- Ties an outer thigh of a walker to its twin through two 5 mm tubes, which also stop the inner legs at the end of each step.
- Datum: hip axis x, outboard positive, x = 0 on the thigh's centre line; front -y; z up.
- Tubes run along x at y = ±21, z = -11.5. Their ends must lie at x = 1, which sets the legs apart.
- Thigh: from x = -5.5 to 6.5 and y = -6.5 to 5.5. At y = 1.5, z = -26 an M3 clearance hole crosses it, open to a driver from outboard.
- Load: 30 N on one foot turns its thigh with 1,030 N mm, or 25 N on each tube.
- Room: hip drum 25 mm across; moving arms from x = 7.5; inner legs' screw heads at x = -20.5.
- 40 a year.

The tubes lie ahead of and behind the hip, and the only fixing is below it. That makes a V: two arms 10 mm deep that rise from the screw to the tubes and pass 3.9 mm outside the drum.

One screw alone would let the V turn. So the thigh sits in a notch 12.2 mm wide, 0.2 mm more than the thigh, and the notch takes the turning load. The screw goes into a 2.5 mm pilot through the 7.5 mm cheek inboard of the thigh.

Each tube is glued into a 5.1 mm socket, 14 mm deep. The socket's flat floor sets the distance between the legs, and 2.4 mm of plastic surrounds it. The piece spans x = -13 to 6.5, clear of the moving arms by 1 mm and of the inner legs' screws by 7.5 mm.

ABS, printed and then drilled, suits a shape like this without a mould. A shallow dimple marks the outer face of the front arm.

The model, in CadQuery:

```python
"""Left yoke. A V that straddles the top of an outer thigh and holds both crossbars."""

import math

import cadquery as cq

BLOCK = 11  # square core of the thigh, inside its sheet
HALF = BLOCK / 2
EDGE = 1.5  # rounded edges
LEAD = 0.3  # lead-in chamfers
SHEET = 1
FLANGE = 12
PITCH = 10
GAUGE = 8
THIGH_HOLES = 7
THIGH_FIRST = 16
FACE = HALF + SHEET  # outer and front faces of the thigh, from its centre line
ROW = GAUGE - FACE  # a row of holes, off the centre line
THIGH_Z = [-THIGH_FIRST - k * PITCH for k in range(THIGH_HOLES)]
PILOT = 2.5
YOKE_T, YOKE_CHEEK = 10, 7.5  # depth of an arm; width inboard of the leg
CROSSBAR_Y, CROSSBAR_Z = 21, -11.5
CROSSBAR_D = 5
SOCKET_D, SOCKET = CROSSBAR_D + 0.1, 14  # flat-bottomed
DIMPLE_D, DIMPLE = 5.5, 0.4


def across(x, way=1):
    """The plane across the hip axis at x, facing +x or -x; on the first, a sketch's axes are y and z."""
    return cq.Workplane(cq.Plane(origin=(x, 0, 0), xDir=(0, way, 0), normal=(way, 0, 0)))


apex, inboard = (0, THIGH_Z[1]), -HALF - YOKE_CHEEK

# half the depth of an arm, resolved along y and z
r = YOKE_T / 2
arm = math.hypot(CROSSBAR_Y, CROSSBAR_Z - apex[1])
dy = r * CROSSBAR_Y / arm
dz = r * (CROSSBAR_Z - apex[1]) / arm

yoke = (
    across(inboard)
    .moveTo(0, apex[1] + r * arm / CROSSBAR_Y)
    .lineTo(CROSSBAR_Y - dz, CROSSBAR_Z + dy)
    .threePointArc((CROSSBAR_Y + dy, CROSSBAR_Z + dz), (CROSSBAR_Y + dz, CROSSBAR_Z - dy))
    .lineTo(dz, apex[1] - dy)
    .threePointArc((0, apex[1] - r), (-dz, apex[1] - dy))
    .lineTo(-CROSSBAR_Y - dz, CROSSBAR_Z - dy)
    .threePointArc((-CROSSBAR_Y - dy, CROSSBAR_Z + dz), (-CROSSBAR_Y + dz, CROSSBAR_Z + dy))
    .close()
    .extrude(FACE - inboard)
    .faces("<X or >X")
    .edges()
    .fillet(EDGE)
)
yoke = yoke.cut(
    cq.Workplane("XY")
    .box(2 * FLANGE, FLANGE + 0.2, 2 * YOKE_T + BLOCK, centered=(False, False, True))
    .translate((-HALF, -FACE, apex[1]))
)
yoke = (
    yoke.copyWorkplane(across(inboard, -1))
    .pushPoints([(CROSSBAR_Y, CROSSBAR_Z), (-CROSSBAR_Y, CROSSBAR_Z)])
    .cskHole(SOCKET_D, SOCKET_D + 2 * LEAD, 90, SOCKET)
)
yoke = (
    yoke.copyWorkplane(across(FACE))
    .pushPoints([(-CROSSBAR_Y, CROSSBAR_Z)])
    .hole(DIMPLE_D, DIMPLE)
)
# in line with the thigh's screw holes
yoke = (
    yoke.copyWorkplane(across(-HALF))
    .pushPoints([(ROW, apex[1])])
    .cskHole(PILOT, PILOT + 2 * LEAD, 90, YOKE_CHEEK)
)

result = yoke
```
